This is the floor pan of a radio-controlled indoor toy. Datum: x from the centre plane, y rearward from the drive axle, z up from the floor, in mm.

- Body cover: meets it at z 44, 122 wide, y -44 to 71, with a nose 71 wide that runs forward to y -47.5; 2.9 screws from below at (±52.5, -35.5) and (±52, 61).
- Gearbox feet: on z 21, 2.9 screws at x ±34, y 18.5 and 25.5. Their 6.2 axle tubes, at y 0, z 35, drop into the side walls, where tongues on the cover hold them down.
- A drum of radius 33.8, x ±8.9, turns about y -11, z 43. Its 14 mm post swings down forward and stops on the front wall at z 35 with up to 45 N.
- Roller arm: 3 mm pivot bar at y 24, z 14.1; 20 mm roller at y 44, z 10. Its spring stands on the floor at y 14; a 2.9 screw with a washer, at y 27.9, keeps the bar in its seat.
- Loudspeaker, 28 mm, at (44.3, -15); slide switch at (-44, -15), worked from below.
- Two grilles: go in from the front at x ±26.5, into pockets 14 wide, z 13.5 to 42; 2.9 screws at z 37.
- Two 3 mm lamps: at (±26.5, -37), z 56.
- Battery bay: drops in at the open tail, with a flange 86 wide at y 66.9 to 68.6. Its door hooks in with two tongues, x ±23 to ±31, y 74.6 to 76.2.
- Load 25 N downward plus 8 N weight; ground clearance at least 5.
- 100,000 a year.

Nearly everything drops in from above, so the pan is an open tub, injection moulded in ABS with 1.6 mm walls and 1 degree of draft. The floor meets the walls in 0.8 mm radii, and the gearbox bosses in 0.4. The towers round the cover screws and the boss of the roller arm's screw are drawn with sharp roots; these need 0.4 too before the mould is made.

The floor's underside lies at z 10.5, but the drum reaches down to 43 - 33.8 = 9.2. A local sump takes the floor down there: its inside is at 8.1, which clears the drum by 1.1 mm, and its underside at 6.5 keeps the ground clearance.

The seats for the axle tubes and the post's stop are notches open to the rim, so the main mould halves form them. Their edges lean outward, which lets steel close on steel without galling. That takes 3 degrees, which the tubes' seats and the post's slot have. If the slot's sides opened by only 0.19 each from the stop to the rim, they would lean 1.2 degrees and could gall; they open by 0.47, to a half width of 8.17 at the rim. The stop is rounded to the post.

Gearbox feet stand on 5.6 mm bosses with 2.35 mm pilots. Cover screws sit in deep wells, so their heads stay off the floor. The speaker sounds through 19 holes of 2.8 mm. Ribs under the floor frame the rear of the roller's window.

The model, in CadQuery:

```python
"""Chassis."""

import math
import cadquery as cq

WALL = 1.6
DRAFT, FINE = 1, 0.6  # degrees on walls, and on ribs, bosses and holes
SHUT = 3  # degrees on edges where the parting steps, so that steel shuts on steel without galling
COVE, ROOT = WALL / 2, WALL / 4  # radii inside the shells: where walls meet, and at the roots of ribs
BIG = dict(pilot=2.35, clear=3.2, boss=5.6, well=6.2)
TOE_PIN = 20


def polar(centre, radius, angle):
    return centre[0] + radius * math.cos(math.radians(angle)), centre[1] + radius * math.sin(math.radians(angle))


def mirrored(half):
    """An outline from its +x half."""
    return [*half, *[(-p[0], *p[1:]) for p in reversed(half) if p[0]]]


def pair(*points):
    return [(s * p[0], *p[1:]) for p in points for s in (1, -1)]


def rect(u0, u1, v0, v1, radius=0):
    return [(u0, v0, radius), (u1, v0, radius), (u1, v1, radius), (u0, v1, radius)]


WHEEL_D = 70
TOE_D = 20
AXLE = (0, WHEEL_D / 2)
HIP = (-11, 43)
ROLLER = (44, TOE_D / 2)
FLOOR = 10.5
BELTLINE = 44
HALF_WIDTH, TAIL = 61, 71
CHASSIS = mirrored([(35.5, -47.5, 1.8), (37, -44), (HALF_WIDTH, -44, 5), (HALF_WIDTH, TAIL, 5)])
SIDE_RIBS = [43 + 4 * k for k in range(6)]
POCKET_X, POCKET_W, POCKET_Z, POCKET_Y = 26.5, 14, (13.5, 42), -35
GRILLE_Y, GRILLE_SCREW_Z = -42, 37
COVER_SCREWS = pair((52.5, -35.5), (52, 61))
TAIL_PIVOT = (24, 14.1)
TAIL_PIVOT_D = 3
TAIL_SPRING_Y = 14
TAIL_RAIL = (5.2, 8.2)
TAIL_EYE = 3
ROLLER_SCREW, ROLLER_SEAT = (0, TAIL_PIVOT[0] + 3.9), TAIL_PIVOT[1] + TAIL_PIVOT_D / 2 + 0.1  # its washer keeps the arm in its seat
SPEAKER_AT, SPEAKER_D, SWITCH_AT = (44.3, -15), 28, (-44, -15)
SLOT_W = 15.4
SLOT_FOOT = 35.03
LAMP_AT = (POCKET_X, -37)
LAMP_Z = 56
BAY_Y = (58, 74.6)
BAY_FLANGE = (66.9, 68.6)
BAY_NOTCH = 41
TONGUE_X = (23, 31)
FOOT_SCREWS = pair((34, 18.5), (34, 25.5))
FOOT_Z = 21
TUBE_D = 6.2


def PLAN(w):
    return cq.Workplane("XY", origin=(0, 0, w))


def FRONT(w):
    return cq.Workplane("XZ", origin=(0, w, 0))


def SIDE(w):
    return cq.Workplane("YZ", origin=(w, 0, 0))


def outline(view, corners, w, inset=0):
    """A closed sketch outline through corners (u, v) or (u, v, radius), moved inward by inset."""
    given = [cq.Vector(p[0], p[1]) for p in corners]
    radii = [p[2] if len(p) > 2 else 0 for p in corners]
    count = len(given)
    turn = math.copysign(1, sum(given[k - 1].cross(given[k]).z for k in range(count)))
    ways = [(given[(k + 1) % count] - given[k]).normalized() for k in range(count)]
    normals = [cq.Vector(-d.y, d.x) * turn for d in ways]
    path = view(w)
    for k, radius in enumerate(radii):
        mitre = (normals[k - 1] + normals[k]) * (1 / (1 + normals[k - 1].dot(normals[k])))
        point = given[k] + mitre * inset
        go = path.lineTo if k else path.moveTo
        if radius:
            convex = math.copysign(1, ways[k - 1].cross(ways[k]).z * turn)
            radius = max(radius - convex * inset, 0.2)
            run = radius * math.tan(ways[k - 1].getAngle(ways[k]) / 2)
            start, end = point - ways[k - 1] * run, point + ways[k] * run
            middle = point + (mitre - mitre.normalized()) * (radius * convex)
            path = go(start.x, start.y).threePointArc((middle.x, middle.y), (end.x, end.y))
        else:
            path = go(point.x, point.y)
    return path.close().val()


def taper(a, b, draft):
    return abs(b - a) * math.tan(math.radians(draft))


def block(view, corners, a, b, draft=DRAFT, inset=0, to=None):
    """An outline drawn out from a to b. It narrows by the draft on the way, or goes over into another outline."""
    first = outline(view, corners, a, inset)
    if not draft and not to:
        return cq.Workplane(obj=cq.Solid.extrudeLinear(first, [], view(b).plane.origin - view(a).plane.origin))
    last = outline(view, to or corners, b, inset + (0 if to else taper(a, b, draft)))
    return cq.Workplane(obj=cq.Solid.makeLoft([first, last], True))


def rod(view, places, d, a, b, draft=FINE):
    """Round pegs or holes, d across at a, that narrow by the draft toward b."""
    start, end = view(a).plane, view(b).plane
    way = end.origin - start.origin
    return cq.Workplane("XY").newObject(
        [cq.Solid.makeCone(d / 2, d / 2 - taper(a, b, draft), abs(b - a), start.toWorldCoords(at), way) for at in places]
    )


def boss(view, places, d, tip, root):
    return rod(view, places, d, tip, root, -FINE)


def rib(view, corners, tip, root):
    return block(view, corners, tip, root, -FINE)


def coved(shape, where, radius=COVE):
    """Rounds those of its sharp edges at whose middle the test holds. A room that is rounded so leaves a radius between its walls."""
    solid = shape.solids().val()
    sharp = []
    for edge in solid.Edges():
        middle = edge.positionAt(0.5)
        faces = edge.ancestors(solid, "Face").Faces()
        if len(faces) == 2 and where(middle):
            one, other = (face.normalAt(middle) for face in faces)
            if math.degrees(one.getAngle(other)) > 30:
                sharp.append(edge)
    return cq.Workplane(obj=solid.fillet(radius, sharp))


def both(shape):
    return shape.mirror("YZ", union=True)


def chassis_notches():
    """Open to the rim: the end of the post's slot, the axle tubes' seats and the battery bay."""
    rim, (y, z), r = BELTLINE + 5, AXLE, TUBE_D / 2 + 0.08
    slot = mirrored([(SLOT_W / 2, SLOT_FOOT, SLOT_W / 2 - 0.1), (SLOT_W / 2 + taper(SLOT_FOOT, rim, SHUT), rim)])
    seat = [(y + u, *rest) for u, *rest in mirrored([(r - taper(z, z - r, SHUT), z - r, r - 0.1), (r + taper(z, rim, SHUT), rim)])]
    return (
        block(FRONT, slot, -52, -42, 0)
        .union(both(block(SIDE, seat, HALF_WIDTH - 5, 100, 0)))
        .union(bay_notch(FLOOR + WALL))
    )


def bay_notch(end):
    """The battery bay's opening in the chassis or in the cover, from the belt line to that height; the door hides its edges."""
    start = BELTLINE + math.copysign(5, BELTLINE - end)
    half = BAY_NOTCH + 0.15
    return block(FRONT, mirrored([(half + taper(BELTLINE, start, SHUT), start), (half - taper(BELTLINE, end, SHUT), end)]), TAIL - 3.5, 120, 0)


def chassis_pockets():
    """The two grille pockets with their screw holes, which a slide forms."""
    pocket = block(FRONT, rect(POCKET_X - POCKET_W / 2, POCKET_X + POCKET_W / 2, *POCKET_Z, 0.6), -50, POCKET_Y, FINE)
    hole = rod(FRONT, [(POCKET_X, GRILLE_SCREW_Z)], BIG["pilot"], GRILLE_Y + WALL, POCKET_Y + 3.5)
    return both(coved(pocket, lambda p: p.y > POCKET_Y - 1, ROOT)), both(hole)


top = FLOOR + WALL
bevel = (
    FRONT(-39).polyline([(17, 8), (13, 18), (-13, 18), (-17, 8)]).close().extrude(11)
    .intersect(SIDE(-17).polyline([(-50, 8), (-39, 8), (-50, 18)]).close().extrude(34))
)
housing = rib(PLAN, rect(POCKET_X - POCKET_W / 2 - 1.3, 35.6, -49, POCKET_Y + 1.3), BELTLINE + 1, FLOOR)

chassis = block(PLAN, CHASSIS, BELTLINE, FLOOR).faces("<Z").edges().chamfer(0.6).cut(bevel)
room = block(PLAN, CHASSIS, BELTLINE, top, inset=WALL)
towers = boss(PLAN, COVER_SCREWS, BIG["well"] + 2.8, BELTLINE, FLOOR)
spine = rib(PLAN, rect(POCKET_X - 2.4, POCKET_X + 2.4, POCKET_Y, POCKET_Y + 2.7), GRILLE_SCREW_Z + 3, FLOOR)  # covers the screw's point
room = coved(room.cut(both(housing)), lambda p: p.z < top + 0.1 or p.y < GRILLE_Y and abs(p.x) < POCKET_X and p.z < BELTLINE - 1)
chassis = chassis.cut(room.cut(bevel.translate((0, 1.3, 1.3))).cut(both(spine)).cut(towers))
for y in SIDE_RIBS:
    foot = rect(HALF_WIDTH - 1.6, HALF_WIDTH + 0.1, y - 0.8, y + 0.8)
    chassis = chassis.union(both(block(PLAN, rect(HALF_WIDTH - 1.3, HALF_WIDTH + 0.7, y - 1.2, y + 1.2), BELTLINE, FLOOR + 1.5, to=foot)))

# sump under the hip drum
sump = rect(-12.5, 12.5, HIP[0] - 17, HIP[0] + 17, 3)
chassis = (
    chassis.union(block(PLAN, sump, FLOOR + 0.5, FLOOR - 4, 2))
    .edges(cq.selectors.BoxSelector((-13, HIP[0] - 18, FLOOR - 0.1), (13, HIP[0] + 18, FLOOR + 0.1)))
    .fillet(COVE)
    .cut(coved(block(PLAN, sump, top + 1, FLOOR - 4 + WALL, 2, WALL), lambda p: p.z < FLOOR))
)

# gearbox bosses, guides for the battery bay, the speaker's seat and the switch's pocket
chassis = (
    chassis.union(boss(PLAN, FOOT_SCREWS, BIG["boss"], FOOT_Z, top))
    .edges(cq.selectors.BoxSelector((-38, 14, top - 0.1), (38, 30, top + 0.1)))
    .fillet(ROOT)
    .union(both(rib(PLAN, rect(BAY_NOTCH - 2, BAY_NOTCH - 0.8, 60, BAY_FLANGE[0] - 0.3), top + 14, top)))
    .union(rod(PLAN, [SPEAKER_AT], SPEAKER_D, top, top + 1).cut(rod(PLAN, [SPEAKER_AT], SPEAKER_D - 4, top + 1, top)))
)
x, y = SWITCH_AT
chassis = (
    chassis.union(
        block(PLAN, rect(x - 7.9, x + 7.9, y - 5, y + 5), top, top + 5)
        .cut(block(PLAN, rect(x - 6.5, x + 6.5, y - 3.6, y + 3.6), top + 5, top))
    )
    .cut(block(PLAN, rect(x - 4.5, x + 4.5, y - 2, y + 2), FLOOR, top))
    .cut(rod(PLAN, [polar(SPEAKER_AT, r, 360 * k / n) for r, n in ((0, 1), (4.8, 6), (9.6, 12)) for k in range(n)], 2.8, FLOOR, top))
)

# the tail arm's seat, its spring's peg, and the roller's ribbed window
(y, z), r, (near, far) = TAIL_PIVOT, TAIL_PIVOT_D / 2 + 0.1, (ROLLER[0] + TAIL_EYE + 1, ROLLER[0] + TOE_D / 2 + 1.4)
chassis = (
    chassis.union(rib(PLAN, rect(0.3 - TAIL_RAIL[0], TAIL_RAIL[0] - 0.3, y - r - 1.3, y + r + 1.3), ROLLER_SEAT, top))
    .union(boss(PLAN, [ROLLER_SCREW], BIG["boss"], ROLLER_SEAT, top))
    .union(rod(PLAN, [ROLLER_SCREW], BIG["boss"], FLOOR, FLOOR - 2.4))
    .union(rod(PLAN, [(0, TAIL_SPRING_Y)], 3.4, top, top + 1.2, 10))
)
for v in (near, far):
    chassis = chassis.union(block(PLAN, rect(-36, 36, v + 0.2, v + 1.4), FLOOR, FLOOR - 2.4))
chassis = (
    chassis.union(both(block(PLAN, rect(4.4, 5.6, near + 0.6, far + 1), FLOOR, FLOOR - 2.4)))
    .edges(cq.selectors.BoxSelector((-37, near, FLOOR - 0.1), (37, far + 1.6, FLOOR + 0.1)))
    .fillet(ROOT)
)
window = mirrored([(4.2, ROLLER[0] - TOE_D / 2 - 1), (4.2, ROLLER[0] - TAIL_EYE - 0.6), (TOE_PIN / 2 + 0.4, ROLLER[0] - TAIL_EYE - 0.6), (TOE_PIN / 2 + 0.4, near), (4.2, near), (4.2, far)])
chassis = (
    chassis.cut(block(SIDE, [(y - r - 0.05, z + 3), (y - r, z - r, r - 0.05), (y + r, z - r, r - 0.05), (y + r + 0.05, z + 3)], -6, 6, 0))
    .cut(block(PLAN, window, FLOOR - 3, top + 1, FINE))
    .cut(rod(PLAN, [ROLLER_SCREW], BIG["pilot"], ROLLER_SEAT, FLOOR - 1.2))
    .cut(rod(PLAN, FOOT_SCREWS, BIG["pilot"], FOOT_Z, top + 0.6))
)

# slotted lugs for the battery door's tongues, and slit posts for the lamps
lug = block(PLAN, rect(TONGUE_X[0] - 3, TONGUE_X[1] + 3, TAIL - 2, BAY_Y[1] + WALL + 2.4, 1), top, FLOOR)
lug = lug.cut(block(PLAN, rect(TONGUE_X[0] - 0.3, TONGUE_X[1] + 0.3, BAY_Y[1] - 0.3, BAY_Y[1] + WALL + 0.2), top, FLOOR, 4))
x, y = LAMP_AT
post = (
    rod(PLAN, [LAMP_AT], 6.2, BELTLINE, LAMP_Z + 1)
    .cut(rod(PLAN, [LAMP_AT], 4, LAMP_Z + 1, LAMP_Z))
    .cut(rod(PLAN, [LAMP_AT], 3.3, LAMP_Z + 1, BELTLINE))
    .cut(block(PLAN, rect(x - 1.3, x + 1.3, y, y + 4), LAMP_Z + 1, BELTLINE, FINE))
)
pockets, holes = chassis_pockets()
chassis = (
    chassis.union(both(lug))
    .union(both(post))
    .cut(rod(PLAN, COVER_SCREWS, BIG["well"] + 0.7, FLOOR, BELTLINE - 2))
    .cut(PLAN(BELTLINE).pushPoints(COVER_SCREWS).circle(BIG["clear"] / 2).extrude(-3))
    .cut(chassis_notches())
    .cut(pockets)
    .union(both(boss(FRONT, [(POCKET_X, GRILLE_SCREW_Z)], BIG["boss"], GRILLE_Y + WALL, POCKET_Y)))
    .cut(holes)
)

result = chassis
```
